On each side of a cleaning robot a shallow pocket hides controls that staff seldom use. Each pocket needs a lid: 4,000 a year.

The pocket is 95 mm long and 24 high at its floor, with 3 mm corners, and its walls open outward by 0.6°. The robot's skin is 10.4 mm from the floor at the pocket's middle; it leans and curves, so this is 9.4 mm at the upper rear corner and 11 mm at the lower front one. On one side two rocker switches stand on the floor, 20 mm either side of the middle, each 21 x 15 mm and 5 mm high. On the other a USB socket of the same outline stands 2 mm high in the middle.

The lid should lie flush, keep splashes and wet cloths off the controls, stay in when the robot shakes, and come out with a fingernail. The same lid must fit both sides.

A soft plug needs no hinge, latch or screw, so the lid is a hollow cap moulded in TPE. It is 0.4 mm larger than the pocket both ways. This 0.2 mm of squeeze a side holds it in and seals it all round, and its walls have the pocket's 0.6° of draft.

The cap is 10.5 mm deep at the middle, which brings its face level with the skin there. An upright face would stand 1.1 mm proud at the upper rear corner and lie 0.5 mm low at the lower front one, so the face leans inward by 2.2° toward its upper edge. This brings it within about 0.6 mm of the skin on both sides of the robot; it is proudest at its rear end, where the skin curves away. Walls and face are 1.2 mm, thin enough to give when it is pressed in. Inside, 9.3 mm of depth clears the rockers by about 4 mm.

The notch, about 14 mm wide and 4 mm deep in the upper edge, lets a fingernail in behind the face. Alone, it would open the hollow cap above the end of one rocker switch, and let in water that runs down the skin or out of a wet cloth. So the notch has a back: a 1.2 mm wall inside the cap that closes it off 5.5 mm from the pocket's floor, and passes 1 mm outside the notch's edge to leave a lip for the nail. TPE is soft enough to strip off the mould over that lip. The back hangs over the switch's rim, which is only 2 mm high, and passes the rocker itself by about 1 mm. Splashes from above still have to be tested. The notch sits near one end, so the lid peels out from there. Turned round, the part fits the other side, and one mould is enough.

CAD program (FreeCAD, mm):

```python
"""Service cover."""

import math
import FreeCAD as App
import Part
from FreeCAD import Vector

LEFT = Vector(1, 0, 0)
BACK = Vector(0, 1, 0)
DRAFT = 0.6
NAIL_NOTCH = (14, 3.5)
SERVICE_SIZE = (95, 24)
FACE_LEAN = 2.2  # degrees inward toward the upper edge, like the robot's skin
NAIL_LIP = 1


def drafted(length, angle=DRAFT):
    return length * math.tan(math.radians(angle))


def rounded_rectangle(at, width, height, radius):
    """A wire around a point, with its width along y and its height along z."""
    y, z = width / 2 - radius, height / 2 - radius
    arcs = []
    for start, centre in ((0, (y, z)), (90, (-y, z)), (180, (-y, -z)), (270, (y, -z))):
        points = []
        for angle in (start, start + 45, start + 90):
            a = math.radians(angle)
            points.append(at + Vector(0, centre[0] + radius * math.cos(a), centre[1] + radius * math.sin(a)))
        arcs.append(points)
    edges = []
    for i, points in enumerate(arcs):
        edges.append(Part.Arc(*points).toShape())
        edges.append(Part.LineSegment(points[2], arcs[(i + 1) % 4][0]).toShape())
    return Part.Wire(edges)


def pad(at, width, height, radius, length, angle=DRAFT):
    """A rounded rectangle at a point, drawn out to the left and growing by its draft."""
    wires = []
    for run in (0, length):
        grow = drafted(run, angle)
        wires.append(rounded_rectangle(at + LEFT * run, width + 2 * grow, height + 2 * grow, radius + grow))
    return Part.makeLoft(wires, True, True)


def service_cap(inset):
    width, height = SERVICE_SIZE
    start = 1 if inset else 0
    cap = pad(Vector(-start, 0, 0), width + 0.4 - 2 * inset, height + 0.4 - 2 * inset, 3.2 - inset, 12 + start)
    outside = Part.makeBox(10, 120, 60, Vector(-inset, -60, -30))
    outside.Placement = App.Placement(Vector(10.5, 0, 0), App.Rotation(BACK, -FACE_LEAN))
    return cap.cut(outside)


def nail_room(more):
    """Room for a fingernail behind the face, larger than the notch by its lip."""
    width, depth = NAIL_NOTCH
    grow = NAIL_LIP + more
    at = Vector(5.5 - more, SERVICE_SIZE[0] / 2 - width, SERVICE_SIZE[1] / 2)
    return pad(at, width + 2 * grow, 2 * (depth + grow), 2 + grow, 3.5 + 2 * more, 2)


part = service_cap(0).cut(service_cap(1.2))
part = part.fuse(nail_room(1.2).common(service_cap(0.6))).removeSplitter()  # the notch's back keeps water out of the hollow
part = part.cut(nail_room(0))
width, depth = NAIL_NOTCH  # a fingernail goes in here, behind the face
part = part.cut(pad(Vector(7, SERVICE_SIZE[0] / 2 - width, SERVICE_SIZE[1] / 2), width, 2 * depth, 2, 6, 2))

result = part.removeSplitter()
Part.show(result)
```
